A plastic cap closes the back of a robot joint and must keep out dust and splashing water (IP54). Repair staff take it off often, by hand, with three small screws.

The cap's foot is a plain wall, 155 mm outside and 2.5 thick. Inside it stand three screw bosses, which end level with the foot, reach out to a diameter of 145 and come to rest on three lugs in the housing. Under the foot the rim lies 1 mm lower, and the lugs are stepped down to it at a diameter of 145. The rim is 146 inside and 156 outside, and about 5 mm longer one way, because it is cut on a slant. Please design the seal that lies in this gap. It must not need so much pressure that the ABS cap bows between its screws. Quantity: 600 a year.

Only soft material will do between three screws, so I choose closed-cell foam, which needs little force and soaks up no water.

The cap stops on the lugs, so the gap is always 1 mm, whatever the screws' torque. Foam of 1.5 mm is then squeezed by a third: enough to follow a rim that isn't quite flat, and not enough to bow the cap.

The ring is 145 inside, so the lugs' steps centre it, and 155 outside, level with the cap and at least 0.5 inside the housing's edge. At 5 mm wide, it is twice the width of the cap's wall and can be handled without tearing. It is cut flat from sheet by laser, which needs no tool.

The part in OpenSCAD (millimetres):

```openscad
// Cap gasket large. Lies in the rim's rebate; the cap squeezes it by a third, and stops on the lugs.

$fn = 360;

GASKET = 1.5;
cap = 155;
gasket_bore = 145;

module ring(outside, inside, low, high) {
    translate([0, 0, low])
        linear_extrude(height = high - low)
            difference() {
                circle(d = outside);
                circle(d = inside);
            }
}

ring(cap, gasket_bore, 0, GASKET);
```
